The base of a woodworking machine has two hollow steel feet, 180 mm high, with 1,120 mm between their inner sides. This rail ties them together at the front.

- Measured from the left foot's inner side, two upright posts stand on the rail, centred at 355 and 1,030 mm. Each is 75 mm wide and 22 mm thick, and its front lies 8 mm behind the base's front edge.
- The posts' feet are level with the tops of the machine's feet.
- Each post guides a hand crank's shaft and is also welded to the structure behind it. The machine's weight goes through that structure, not through this rail.
- Chips and resinous dust fall on it all day.
- Quantity: 360 a year.

This rail is a tie and a seat for two posts, with no machine weight on it, so an open section is enough. Rolled channel of 90 × 35 mm with a 6 mm wall is not a standard size, so I fold it from 6 mm S235 plate, cut square to 1,120 mm. That steel welds readily to the feet, and the part needs no holes or machining.

The channel lies with its back up and its legs down. The back gives the posts a flat seat, level with the feet, and no trough is left to collect chips. From below, the inside stays open for painting.

Lying flat, it meets each foot over 90 mm of width, which resists the feet swinging out of square in plan. The 35 mm legs add height to the same joint against tipping. The posts stand between 8 and 30 mm from the front edge, well within the width. The program draws the corners sharp, but folding to an inside radius of 8 mm rounds them to 14 mm outside. The front 6 mm of each post then stands over the rounding, with a gap of up to 1.4 mm that the weld must fill.

CAD program (CadQuery, mm):

```python
"""Front rail. x = 0 is the left foot's inner side; y = 0 is the rail's middle, 45 mm behind the base's front edge."""

import cadquery as cq

FOOT_X = (75, 1345)
FOOT_W = 150
FRONT_RAIL_W, FRONT_RAIL_H, RAIL_WALL = 90, 35, 6
BASE_LENGTH = FOOT_X[1] + FOOT_W / 2


def channel(width, height, wall, length):
    """Its back lies in z = 0 and its legs hang down."""
    inside = width / 2 - wall
    return (
        cq.Workplane("YZ")
        .polyline(
            [
                (-width / 2, 0),
                (-width / 2, -height),
                (-inside, -height),
                (-inside, -wall),
                (inside, -wall),
                (inside, -height),
                (width / 2, -height),
                (width / 2, 0),
            ]
        )
        .close()
        .extrude(length)
    )


result = channel(FRONT_RAIL_W, FRONT_RAIL_H, RAIL_WALL, BASE_LENGTH - 2 * FOOT_W)
```
